The top of our AGV needs a cover for each end, both alike: 600 a year. It keeps dust and hands off the electrics and must lift off for repairs.

Heights are from the floor, x and y from the machine's middle. The side panels' outer face is at y = ±278, meets a bowed end at x = 436 with R100 corners, and stops 190 mm up. Supports with M5 threads stand at (287, ±248) and (385, ±96), 206 mm high, and at (46, ±248), 214 mm high.

A carriage of 420 x 326 mm with R15 corners, centred on the machine when raised, comes up through the deck and drifts up to 6 mm rearward on the way. A scanner head, 70 mm across, comes up at (366, 0) and must stay in place when the cover is lifted. Turning parts pass overhead from 280 mm. Only a hand leans on it.

A shallow tray of about a quarter of a square metre, 600 a year: too few for an injection mould of that size, and bowed corners are awkward in sheet metal. I vacuum form it from 4 mm ABS over one raised tool, rout the openings and paint it.

The deck is 210 mm high, so its underside rests on the four lower supports. A round plateau of 290 mm radius rises to 218 mm for the two higher ones. The skirt has 3° of draft to leave the tool, and hangs to 182 mm. It laps 8 mm over the side panels, about 2 mm outside them.

Each cover stops 3 mm short of the middle, which leaves a 6 mm seam. The carriage's opening is 444 mm long, over both covers, and 346 mm wide, with R20 corners. That leaves 6 to 18 mm at the carriage's ends as it rises and 10 mm at its sides: too narrow for a hand, though a fingertip still fits. An opening 370 mm wide with ends of 270 mm radius would lie 60 mm from the raised carriage's ends and 22 mm from its sides, and a hand would reach the wiring and the space under the carriage. The rear gap has no room for the sensor lead that hangs from the carriage, so I ask the carriage's designer for a 12 mm hole at (-170, 138), to take the lead down through the carriage instead. An 86 x 96 mm opening lets the cover lift over the scanner. Six screws hold it.

The model, in build123d:

```python
"""Deck cover."""

import math
from build123d import *

def sin(a):
    return math.sin(math.radians(a))


def cos(a):
    return math.cos(math.radians(a))


def grid_of(dx, dy, x=0, y=0):
    return [(x + i * dx / 2, y + j * dy / 2) for i in ((-1, 1) if dx else (0,)) for j in ((-1, 1) if dy else (0,))]


HALF_L, HALF_W, CORNER_R, CORNER_A, LAND = 436, 278, 100, 76, 4
END_R = (HALF_W - CORNER_R * (1 - cos(CORNER_A)) - LAND * sin(CORNER_A)) / cos(CORNER_A)
SIDE_L = HALF_L - CORNER_R * sin(CORNER_A) - LAND * cos(CORNER_A) - END_R * (1 - sin(CORNER_A))
SEAM = 6
SKIRT_Z, DECK_Z, PLATEAU_Z, PLATEAU_R, PLATEAU_FOOT = 182, 210, 218, 290, 320
COVER_T, COVER_OUT, COVER_EDGE, COVER_DRAFT, COVER_HOLE = 4, 6, 20, 3, 6
OPENING = (444, 346, 20)  # over both covers; it clears the carriage, and keeps hands out
SCANNER_X = 366
SCANNER_OPENING = (86, 96, 8)
POSTS = grid_of(0, 496, 287) + grid_of(0, 192, 385)
GUARD_POSTS = grid_of(0, 496, 46)


def outline(points, r=0):
    """A polygon; r rounds its corners, and a point's third number rounds that corner alone."""
    with BuildSketch(mode=Mode.PRIVATE) as s:
        area = sum(a[0] * b[1] - b[0] * a[1] for a, b in zip(points, [*points[1:], points[0]]))
        Polygon(*[p[:2] for p in points][::1 if area > 0 else -1], align=None)
        for p in points:
            if radius := p[2] if len(p) > 2 else r:
                fillet(s.vertices().sort_by_distance((*p[:2], 0))[0], radius)
    return s.sketch


def half_section(points):
    return Plane.XZ * outline(points)


def half_plan(out, start=0):
    """One end of the body in plan, `out` outside the waist panel, from x = start."""
    r, w = CORNER_R + out, HALF_W + out
    a = (SIDE_L + r * sin(CORNER_A), r * (1 - cos(CORNER_A)) - w)
    b = (a[0] + LAND * cos(CORNER_A), a[1] + LAND * sin(CORNER_A))
    with BuildSketch(mode=Mode.PRIVATE) as s:
        with BuildLine():
            Line((start, -w), (SIDE_L, -w))
            RadiusArc((SIDE_L, -w), a, -r)
            Line(a, b)
            ThreePointArc(b, (HALF_L + out, 0), (b[0], -b[1]))
            Line((b[0], -b[1]), (a[0], -a[1]))
            RadiusArc((a[0], -a[1]), (SIDE_L, w), -r)
            Polyline((SIDE_L, w), (start, w), (start, -w))
        make_face()
    return s.sketch


def deck_tier(inset, foot, top, edge):
    """A block of the body's plan with a drafted skirt and a rolled edge."""
    with BuildPart(mode=Mode.PRIVATE) as p:
        extrude(Pos(0, 0, foot) * half_plan(COVER_OUT - inset, -60), top - inset - foot)
        draft(p.faces().filter_by(lambda f: abs(f.normal_at().Z) < 0.1 and f.center().X > 0), Plane.XY.offset(SKIRT_Z), COVER_DRAFT)
        fillet(p.edges().group_by(Axis.Z)[-1].filter_by(lambda e: e.center().X > 0), edge - inset)
    return p.part


def deck_form(inset, start, foot):
    """The solid under one deck cover: the deck, and the plateau round the lift."""
    top, low, ramp = PLATEAU_Z - inset, DECK_Z - inset, PLATEAU_FOOT - PLATEAU_R
    with BuildPart(mode=Mode.PRIVATE) as p:
        add(deck_tier(inset, foot, PLATEAU_Z, COVER_EDGE + PLATEAU_Z - DECK_Z - 0.5))
        revolve(half_section([(0, foot), (PLATEAU_FOOT + 3 * ramp, foot), (PLATEAU_FOOT + 3 * ramp, 4 * low - 3 * top), (PLATEAU_R - ramp, 2 * top - low), (0, 2 * top - low)]), Axis.Z, mode=Mode.INTERSECT)
        add(deck_tier(inset, foot, DECK_Z, COVER_EDGE))
        split(bisect_by=Plane.YZ.offset(start))
    return p.part


with BuildPart() as p:
    add(deck_form(0, SEAM / 2, SKIRT_Z))
    add(deck_form(COVER_T, 0, SKIRT_Z - 2), mode=Mode.SUBTRACT)
    with BuildSketch(Plane.XY.offset(SKIRT_Z)):
        RectangleRounded(*OPENING)
        with Locations((SCANNER_X, 0)):
            RectangleRounded(*SCANNER_OPENING)
        with Locations(*POSTS, *GUARD_POSTS):
            Circle(COVER_HOLE / 2)
    extrude(amount=PLATEAU_Z, mode=Mode.SUBTRACT)

result = p.part
```
